Design the output winding of a 250 VA transformer that must give 230 V within 5% at 1.09 A when hot, and no more than 253 V unloaded. It is wound over an insulated primary of 700 turns, 13.2 ohm cold, fed with 400 V; the surface it lies on is 49.0 x 77.9 mm across, and tape margins leave it 37.4 mm of height. On the long sides 6.15 mm of build is free before the outer wrap and the core. Copper loss of both windings together should stay under 20 W with the coil near 110 C; 30,000 a year.

Each turn gives 400/700 = 0.571 V. I choose 424 turns, which give 242 V unloaded and leave 12 V above the rated voltage for the resistive drop.

The wire is 0.63 mm enamelled copper, at most 0.704 mm over its enamel. 53 turns fit in a layer, so 424 turns fill exactly 8 layers. With 6% for bowing on the flat sides they build up to 5.97 mm, inside the 6.15 mm. The next size, 0.67 mm, would need nine layers and about 7.1 mm.

About 108 m of wire has 6.0 ohm cold. Hot, at 1.35 times that, the drop in both windings is 1.35 x (6.0 + 13.2 x (424/700)²) x 1.09 = 16 V, so the output is 226 V. The loss is 9.6 W here and 8.7 W in the primary at 0.7 A. Layer winding keeps the build predictable.

CAD program (CadQuery, mm):

```python
"""Secondary winding."""

from math import ceil
import cadquery as cq

CORE_W = 96
WINDOW_H = CORE_W / 2
CORE_PLAY = 0.4
YOKE_SEAT = 0.3  # the flanges are thinner inside the windows
BOBBIN_H = WINDOW_H - CORE_PLAY + 2 * YOKE_SEAT
FLANGE_T = 1.8
TUBE_W, TUBE_L, TUBE_R = 35.2, 63, 1.2
PRIMARY = {"turns": 700, "wire": 0.5, "volts": 400, "amps": 0.7}  # 11 layers; 1.4 T in the core
SECONDARY = {"turns": 424, "wire": 0.63, "volts": 230, "amps": 1.09}  # 8 layers; 242 V unloaded, 226 V hot at full load
PRIMARY_OD, SECONDARY_OD = 0.566, 0.704  # the most over grade 2 enamel, IEC 60317
INNER_MARGIN, BARRIER_T, OUTER_MARGIN = 4.1, 0.3, 3.6  # together 8 of creepage between the windings
BOW = 1.06  # the layers stand off the tube's flat sides
HEAD_SWELL, CORNER_SWELL = 1.08, 1.25  # they bulge further at the heads, where the leads cross, and round off at the corners
COIL_H = BOBBIN_H - 2 * FLANGE_T
PRIMARY_H, SECONDARY_H = COIL_H - 2 * INNER_MARGIN, COIL_H - 2 * OUTER_MARGIN
PRIMARY_BUILD = ceil(PRIMARY["turns"] / (PRIMARY_H // PRIMARY_OD)) * PRIMARY_OD * BOW
SECONDARY_BUILD = ceil(SECONDARY["turns"] / (SECONDARY_H // SECONDARY_OD)) * SECONDARY_OD * BOW
SECONDARY_FROM = PRIMARY_BUILD + BARRIER_T
start = SECONDARY_FROM
build = SECONDARY_BUILD
height = SECONDARY_H


def block(off):
    return (
        cq.Workplane("XY")
        .rect(TUBE_W + 2 * off, TUBE_L + 2 * off * HEAD_SWELL)
        .extrude(height)
        .edges("|Z")
        .fillet(TUBE_R + off * CORNER_SWELL)
    )


layer = block(start + build).cut(block(start))

result = layer
```
